- The front of a floor robot rests on one small roller in a swivelling cup. Design the roller.
- Datum: the middle of its pin, a steel pin 2 mm across that lies 10 mm above the floor and doesn't turn.
- The cup's mouth is 19.2 mm wide along the pin. Across it, the mouth reaches 10.6 mm from the pin at the middle and 8 mm at the ends. Its ceiling is 10.7 mm above the pin.
- Load 5 N, speed 0.3 m/s. The cup also swivels on the spot, which twists the roller on the floor.
- Hard floors that must not be marked; dust, hair, some water; no grease.
- 100,000 a year.

A roller that swivels on the spot should touch the floor over a short width, or its ends scrub. This one is a barrel: radius 10 mm at the middle and 7.3 at the ends. It also follows the shape of the cup's mouth.

PA6 runs dry on a steel pin and doesn't mark floors. It is injection moulded, parted at the crown, where two core pins meet in the bore. The bore is 2.12 mm across over the middle 4 mm and widens toward the ends for draft. The pressure there is 5 / (2 × 4) = 0.6 MPa.

A solid barrel would sink and cool slowly, so it is hollowed from both ends. What remains is a rim, a slim hub and a web 1.6 mm thick between them. The rim is still 3.8 mm thick at the crown, because the hollows can't widen inward, and it is fed through the thinner web. So it sets the cooling time, and it may sink a little or hold voids there: the first shots must be measured at the crown and cut open. The hub is 18.3 mm long and stands 0.15 proud of the rim at each end, so only the hub rubs on the cup, with 0.9 mm of play in all. The gate lies in a recess 0.6 mm deep in the hub's end, where its mark can't rub.

CAD program (CadQuery, mm):

```python
"""Caster wheel. The middle of its pin is the origin, and the pin lies along z."""

import cadquery as cq

CASTER_WHEEL_R = 10
CASTER_WHEEL_L = 18
CASTER_GATE = (1.85, CASTER_WHEEL_L / 2 - 0.45)  # r and z on the wheel

half = CASTER_WHEEL_L / 2
section = (
    cq.Workplane("YZ")
    .moveTo(7.3, -half)
    .threePointArc((CASTER_WHEEL_R, 0), (7.3, half))
    .polyline(
        [(6.3, half), (6.15, 0.8), (2.7, 0.8), (2.55, half + 0.15), (1.14, half + 0.15), (1.06, 2), (1.06, -2),
         (1.14, -half - 0.15), (2.55, -half - 0.15), (2.7, -0.8), (6.15, -0.8), (6.3, -half)],
        includeCurrent=True,
    )
    .close()
)
wheel = section.revolve(360, (0, 0), (0, 1))

# the gate's vestige lies sunk in the hub's end
pocket = (
    cq.Workplane("XY", origin=(0, 0, CASTER_GATE[1]))
    .moveTo(2, 0)
    .rect(3, 2.4)
    .extrude(half + 1 - CASTER_GATE[1])
)
wheel = wheel.cut(pocket)

result = wheel
```
